Four of these bolt a wafer box's door into its frame, one upward and one downward from each of two keys. Lengths are from the key's axis, heights outward from the door's inner face.

- Guides: ribs at 29, 62, 88 and 112, with floors at 5.3 high and 30.4 mm between their sides.
- Drive: a cam, underside at 13, with a track 6.4 mm wide and 2.5 deep. The track's centre is at 31 latched and 23 open. The cam's hub is 25 mm across.
- Door edge: 150.5 to 153.5, with a window 22.6 wide, 5.3 to 9.7 high.
- Frame: begins at 154.4. Its pocket, 27.6 wide, runs to 163.8; the front wall is at 9.5.
- The door may stand 1.6 mm out and must be drawn in, against an estimated 50 N a bar.
- The key's 4.4 N m may end on one bar, at 23 mm: 191 N.
- Runs dry; washed at 60 °C.
- 400,000 a year.

The 191 N at the end of the key's turn decides the material. It acts on the drive pin 6.15 mm above its root. The pin is 6.1 mm across with a 2.5 mm bore, a section modulus of 21.6 mm³, so the stress is 191 x 6.15 / 21.6 = 54 MPa. Acetal yields at about 65 MPa, which is too close; PEEK yields near 95 and also runs dry.

PEEK is dear, so a channel from one side and a pocket from the other take out about half of the 30 x 7.3 mm body. The 2.5 mm walls that remain also cool evenly in the injection mould.

The bolt is 22 mm wide and 4 mm thick. Its nose slopes 1.6 mm over the last 4 mm, just enough to catch a door standing 1.6 mm out and draw it home. Latched, it enters the frame by 6 mm, so 2 mm of flat bolt holds the door. Open, its tip lies inside the door's edge.

The bar is symmetrical about its length, so one mould serves all four places.

The part in CadQuery (millimetres):

```python
"""Latch bar."""

import cadquery as cq

RIB = 2.5
DRAFT = 0.6
PLAY = 0.2
CAM_Z = (13, 15.5, 17.5)
PIN_R = 3
THROW = 31
BAR_W, BAR_Z, BAR_END, RECESS_END = 30, (5.5, 12.8), 145, 132
BOLT_W, BOLT_T, BOLT_END = 22, 4, 160.5


def span(middle, size):
    return middle - size / 2, middle + size / 2


def pad(x, y, z, r=0):
    """A rectangular pad or pocket over three spans, drafted along z from the first z to the second."""
    base = cq.Sketch().rect(x[1] - x[0], y[1] - y[0])
    if r:
        base = base.vertices().fillet(r)
    return (
        cq.Workplane("XY", origin=(sum(x) / 2, sum(y) / 2, z[0]))
        .placeSketch(base)
        .extrude(z[1] - z[0], taper=DRAFT)
    )


def peg(x, y, z, d):
    """A round boss or hole over a span of z."""
    return cq.Workplane("XY", origin=(x, y, z[0])).circle(d / 2).extrude(z[1] - z[0], taper=DRAFT)


low, high = BAR_Z
heel = THROW - 2 * PIN_R
bar = (
    pad(span(0, BAR_W), (heel, BAR_END), BAR_Z, r=2)
    .cut(pad(span(0, BAR_W - 2 * RIB), (heel - 3, RECESS_END), (high, low + RIB), r=1.5))
    .cut(pad(span(0, BAR_W - 2 * RIB), (RECESS_END + RIB, BAR_END - 3), (low, high - RIB), r=1.5))
)

# The bolt's sloped nose draws the door the last 1.6 onto its gasket
nose = (
    cq.Workplane("YZ")
    .polyline([(BOLT_END - 4, low + BOLT_T), (BOLT_END, low + BOLT_T - 1.6), (BOLT_END, low + BOLT_T)])
    .close()
    .extrude(BOLT_W, both=True)
)
bolt = pad(span(0, BOLT_W), (BAR_END - 1, BOLT_END), (low, low + BOLT_T)).cut(nose)

result = (
    bar.union(bolt)
    .union(peg(0, THROW, (low + RIB, CAM_Z[1] - PLAY), 2 * PIN_R + 0.1))
    .cut(peg(0, THROW, (low, high), PIN_R - 0.5))
)
```
